Glass vials queue on a conveyor and touch each other. A small air cylinder pushes this pin between two of them to hold the rest back, about 1,300 times an hour.

- Datum: the lane's centreline; distances are square to it.
- Vials: 20 mm across, in a lane 23 mm wide, so they may stand 1.5 mm off centre either way.
- The cylinder's rod ends in an M5 thread 10 mm long. Its shoulder is 47 mm from the datum when drawn back, and the stroke is 10 mm.
- On the way the pin passes an 11 mm hole through the guide rail, from 22.5 to 11.5 mm.
- Drawn back, it must be clear of the lane. Shut, it must enter the gap without pushing the vials apart.
- Load: the queue leans on it with about 2 N; the cylinder can push 120 N.
- Syrup and wiping. 60 a year.

The pin touches glass at every stroke, so I make it of acetal, which doesn't chip it. Ground 10 mm rod is the right diameter as bought and has 0.5 mm of play all round in the rail's hole. It only has to be faced, tapped and pointed on a lathe.

The length follows from the gap. With the shoulder at 37 mm, a pin of 31.5 mm ends 5.5 mm short of the centreline. There two touching vials leave 3.3 mm between them, and the tip is 1 mm across. With the vials 1.5 mm nearer, the gap at the tip is still 1.7 mm. Drawn back, the tip stands 15.5 mm out, which is 4 mm behind the rail's face.

The point tapers at 20 degrees a side, so it stays narrower than the gap as that widens. The M5 thread is 14 mm deep for the 10 mm stud.

The part in CadQuery (millimetres):

```python
"""Gate pin. Its point goes between two vials that touch.
z = 0 is the tapped end, which sits on the rod's shoulder; z runs from there toward the lane's centreline."""

import math
import cadquery as cq

BEAM_W = 100
GATE_STROKE = 10
GATE_TIP = 5.5
GATE_POINT = 20
CYLINDER_PLATE_T = 5

SHORT_REACH = CYLINDER_PLATE_T + 3

tip = BEAM_W / 2 + CYLINDER_PLATE_T - SHORT_REACH - GATE_STROKE - GATE_TIP
part = (
    cq.Workplane("XZ")
    .polyline([(0, 14), (2.5, 14), (2.5, 0), (5, 0), (5, tip - 4.5 / math.tan(math.radians(GATE_POINT))), (0.5, tip), (0, tip)])
    .close()
    .revolve(360, (0, 0), (0, 1))
    .faces("<Z")
    .edges()
    .chamfer(0.5)
)

result = part
```
